In the waist of a greenhouse robot, this piece joins the gear's turning output to the turntable that carries the arm, and a shaft seal runs on it. Heights count from the output flange's face: the flange is 62 mm across with six M5 threads on a 44 mm circle, and stands 4 mm above the gear's fixed housing; the turntable's underside lies at 16.5 mm, with a central bore of 30 mm, 5 mm deep, and matching screw holes. The seal is 80 × 100 × 10 mm and sits from 4.5 to 14.5 mm. The joint passes 70 N m of torque, 110 N m of tilt and 135 N of weight, at up to 60°/s in damp, dusty air. Five a year.

Everything here is round and shares one axis, so I turn the hub from 6061-T6 and drill it afterwards. A recess 3 mm deep fits over the gear's flange and centres the hub, leaving 1 mm to the fixed housing. On top a 4 mm pilot of 29.96 mm centres the turntable.

Six long M5 screws pass from the turntable through plain holes in the hub into the flange, so one set clamps all three. At about 7 kN each and friction 0.15 they hold 6 × 7,000 × 0.15 × 0.022 = 139 N m, twice the torque.

The outside is 80 mm for the seal. Its lower edge tapers by 1 mm over 3 mm, so the hub slides in without turning the lip over. Bare aluminium is a soft track for a seal, but at 60°/s the surface moves at only 42 mm/s. I accept that, and wear should be looked at in service.

The part in build123d (millimetres):

```python
"""Waist hub. z = 0 is its lower rim; the output flange's face, from which the brief counts heights, lies at z = 3."""

from math import cos, radians, sin
from build123d import *

DOWN = (0, 0, -1)
CUT = Mode.SUBTRACT


def polar(r, angle, x=0, y=0):
    return x + r * cos(radians(angle)), y + r * sin(radians(angle))


def ring(pcd, count, start=0):
    return [polar(pcd / 2, start + 360 * k / count) for k in range(count)]


def level(points, z):
    return [(x, y, z) for x, y in points]


PITCH = {2.5: 0.45, 3: 0.5, 4: 0.7, 5: 0.8, 6: 1, 8: 1.25, 10: 1.5, 16: 2}
CLEARANCE = {2.5: 2.9, 3: 3.4, 4: 4.5, 5: 5.5, 6: 6.6, 8: 9, 16: 16.5}
COUNTERBORE = {2.5: 5, 3: 6.2, 4: 8, 5: 10, 6: 11, 8: 15}
LEAD_IN = 0.5
DECK = 400
GEARS = {25: (85, 37, 62, 77, 4, 44, 5), 20: (70, 30, 51, 62, 4, 36, 4), 17: (62, 26, 44, 55, 3, 30, 4)}
GEAR_PILOT = 1.5
FLANGE_PILOT = 3
FOOT_H = 72
NECK_H = 78
DRUM_H = 62
DRUM_FLOOR = 12
SEAL = (80, 100, 10)
DRUM_Z = DECK + FOOT_H + NECK_H
TABLE_Z = DRUM_Z + DRUM_H + 2
TABLE_PILOT = 30


def outline(points, r=0):
    """A closed sketch through points, with its corners rounded to r."""
    with BuildSketch() as sketch:
        with BuildLine():
            Polyline(*points, close=True)
        make_face()
        if r:
            fillet(sketch.vertices(), r)
    return sketch.sketch


def turned(profile, mode=Mode.ADD):
    """Revolves (radius, z) points about z."""
    revolve(Plane.XZ * outline(profile), Axis.Z, mode=mode)


def holes(kind, size, mouths, depth, way=DOWN, head=0):
    """plain, drilled (to a point), reamed, seat (bored, with a lead-in): size is the diameter. clear, sunk, counterbored (head deep), tapped, fine (tapped), blind (tapped): size is the metric thread."""
    r = (CLEARANCE[size] if kind in ("clear", "sunk", "counterbored") else size) / 2
    wall = [(r, 0), (r, depth), (0, depth)]
    if kind == "sunk":
        wall[:1] = [(1.12 * size, 0), (r, 1.12 * size - r)]
    elif kind == "counterbored":
        wall[:1] = [(COUNTERBORE[size] / 2, 0), (COUNTERBORE[size] / 2, head), (r, head)]
    elif kind == "seat":
        wall[:1] = [(r + LEAD_IN, 0), (r, LEAD_IN)]
    elif kind == "drilled":
        wall[2] = (0, depth + 0.6 * r)
    elif kind in ("blind", "reamed"):
        core, bottom = (r - PITCH[size] / 2, depth + 2 * PITCH[size]) if kind == "blind" else (r - 0.05, depth + 1.2)
        wall[2:] = [(core, depth), (core, bottom), (0, bottom + 0.6 * core)]
    tool = Solid.revolve(Face(Wire.make_polygon([(0, 0, 0)] + [(x, 0, z) for x, z in wall])), 360, Axis.Z)
    with Locations(*[Plane(mouth, z_dir=way) for mouth in mouths]):
        add(tool, mode=CUT)


def flange_holes(size):
    return ring(GEARS[size][5], 6, 30)


HUB_Z = DRUM_Z + DRUM_FLOOR - GEAR_PILOT + GEARS[25][1] - FLANGE_PILOT
HUB_H = TABLE_Z - HUB_Z

r, f, p, c = SEAL[0] / 2, GEARS[25][2] / 2 + 0.02, TABLE_PILOT / 2 - 0.02, LEAD_IN
with BuildPart() as hub:
    turned([(f + 0.3, 0), (r - 1, 0), (r, 3), (r, HUB_H - c), (r - c, HUB_H), (p, HUB_H), (p, HUB_H + 4 - c), (p - c, HUB_H + 4), (0, HUB_H + 4), (0, FLANGE_PILOT), (f, FLANGE_PILOT), (f, 0.3)])
    holes("clear", 5, level(flange_holes(25), HUB_H), HUB_H - FLANGE_PILOT)

result = hub.part
```
